We need a member across the middle of a delivery robot's bin, to tie its side walls together and hold a hanging divider.

Datum: the bin's centre line, heights from the bin's underside. The side walls' inner faces are at x ±248.5 mm. Their rims turn inward to x ±235, with undersides at 278.5. Walls and rims are 1.5 mm aluminium sheet, 5052-H32; the bin is painted after welding. The member lies square across, at y = 0, and should stay above 250 to leave room for goods.

The divider hangs on its front face by two M4 screws at x ±120, height 268.5. Someone may pull the divider forward with 100 N, 94 mm below those screws. Someone may also lean on the middle with 250 N. Hands touch it daily; it is wiped with disinfectant. 50 a year.

The pull on the divider twists this bar while a leaning hand bends it, so a closed section is right: 20 × 20 × 1.5 square tube in 6063-T6, sawn to length and welded in.

Leaning governs: 250 × 493 / 4 = 31 N m on 637 mm³ gives 48 MPa, far below this alloy's yield and at mid-span, away from the welds. The divider's 9.4 N m of twist, shared by both ends, adds only about 5 MPa of shear.

At 493 mm the tube is 2 mm short of each wall. It goes in without force before the second wall, and its top bears under both rims, where it is welded. Its underside comes to 258.5.

A 1.5 mm wall gives M4 barely two turns of thread. Two 6 mm holes in the front wall therefore take M4 rivet nuts, set after coating.

The model, in FreeCAD:

```python
"""Cross bar, drawn on end: z runs along the bin's x, from the tube's end at x = -246.5.

The z axis is the tube's middle, at y = 0 and height 268.5 in the bin. The front, with the holes, faces -y.
"""

import FreeCAD as App
import Part
from FreeCAD import Vector

SKIN = 1.5  # the bin's side walls
BIN_W = 500
NOSE_T = 2
TUBE, TUBE_WALL = 20, 1.5
RAIL_L = BIN_W - 2 * (SKIN + NOSE_T)
DIVIDER_SCREWS = (-120, 120)
RIVET_NUT_HOLE = 6
CROSS_BAR_HOLES = [RAIL_L / 2 + x for x in DIVIDER_SCREWS]
length = RAIL_L
holes = CROSS_BAR_HOLES

bore = TUBE - 2 * TUBE_WALL
tube = Part.makeBox(TUBE, TUBE, length, Vector(-TUBE / 2, -TUBE / 2, 0))
tube = tube.cut(Part.makeBox(bore, bore, length, Vector(-bore / 2, -bore / 2, 0)))
for z in holes:
    tube = tube.cut(Part.makeCylinder(RIVET_NUT_HOLE / 2, TUBE / 2, Vector(0, -TUBE / 2, z), Vector(0, 1, 0)))

result = tube
Part.show(result)
```
